A palletizing robot arm stands on a welded steel stand, and this piece is the face it bolts to. 400 a year. Datum: the arm's swing axis, x forward.

- Above: the arm's foot, 660 × 590 mm, held by eight M20 bolts of class 12.9 at (±285, ±245) and (±220, ±255). They reach 31 mm below the foot.
- Two 16 mm dowels, 40 long, set half their length into this piece at (−250, −218) and (250, −218), so that a refitted arm returns to its place.
- Below: four 100 mm square steel tubes centred at (±322, ±322).
- A grease plug inside the hollow foot, 160 mm above its sole and behind a 60 mm hole in its floor sheet, at (−125, 0) must be reached from below.
- Load: 17 kN m overturning and 9.5 kN m twist, both estimated peaks.
- The foot needs a seat flat within 0.2 mm after the stand is finished.
- Indoors, in cardboard dust.

The foot needs a flat, threaded face, and the tubes under it need something to weld to, so I take S235 plate cut by plasma. It is 760 square, which leaves 8 mm outside the tubes for the fillet weld.

Welding pulls the plate out of flat. I therefore start at 30 mm, stress-relieve the welded stand and face the top down to 27. The dowel seats are bored after that, 21 deep, so they are true to the finished face.

The M20 threads go right through, which gives 27 mm of engagement. That is too short for the full torque of class 12.9: its 210 kN or so would put about 170 MPa of shear on the S235 threads, which yield near 130. I therefore set 400 N m for these eight bolts on the stand's assembly drawing, which gives about 130 kN and 105 MPa. With the overturning moment straight ahead, the worst bolt sees 17,000 × 0.285 / 0.5185 = 9.3 kN; on the diagonal it is about 12.5 kN, still little for an M20. All eight holes miss the tubes, so the bolt ends stand free below.

A 500 × 400 opening with round ends, centred 50 forward, gives a hand room to bring a long key up to the grease plug and stays clear of every bolt and dowel.

CAD program (CadQuery, mm):

```python
"""Riser top."""

import cadquery as cq

LEAD_IN = 1


def corners(*pairs):
    return [(a * u, b * v) for u, v in pairs for a, b in ((1, 1), (-1, 1), (-1, -1), (1, -1))]


BASE_DOWEL = (16, 40)
RISER_W, RISER_OPENING, RISER_OPENING_X = 760, (500, 400), 50  # the opening leads to the grease plug in the foot
RISER_TOP_T = 27  # faced from 30 after welding, flat within 0.2
BASE_BOLT_D = 20
BASE_BOLTS = corners((285, 245), (220, 255))  # to 400 N m: full torque would overload the S235 threads
BASE_DOWELS = [(-250, -218), (250, -218)]  # they set a refitted robot back within 0.2 at full reach

BASE_DOWEL_SEAT = (BASE_DOWEL[0], BASE_DOWEL[1] / 2 + 1)

top = (
    cq.Workplane("XY")
    .box(RISER_W, RISER_W, RISER_TOP_T, centered=(True, True, False))
    .edges("|Z")
    .fillet(15)
    .faces(">Z")
    .workplane(origin=(0, 0, 0))
    .pushPoints([(RISER_OPENING_X, 0)])
    .slot2D(*RISER_OPENING)
    .cutThruAll()
    .pushPoints(BASE_BOLTS)
    .hole(BASE_BOLT_D)
    .pushPoints(BASE_DOWELS)
    .cskHole(BASE_DOWEL_SEAT[0], BASE_DOWEL_SEAT[0] + 2 * LEAD_IN, 90, depth=BASE_DOWEL_SEAT[1])
)

result = top
```
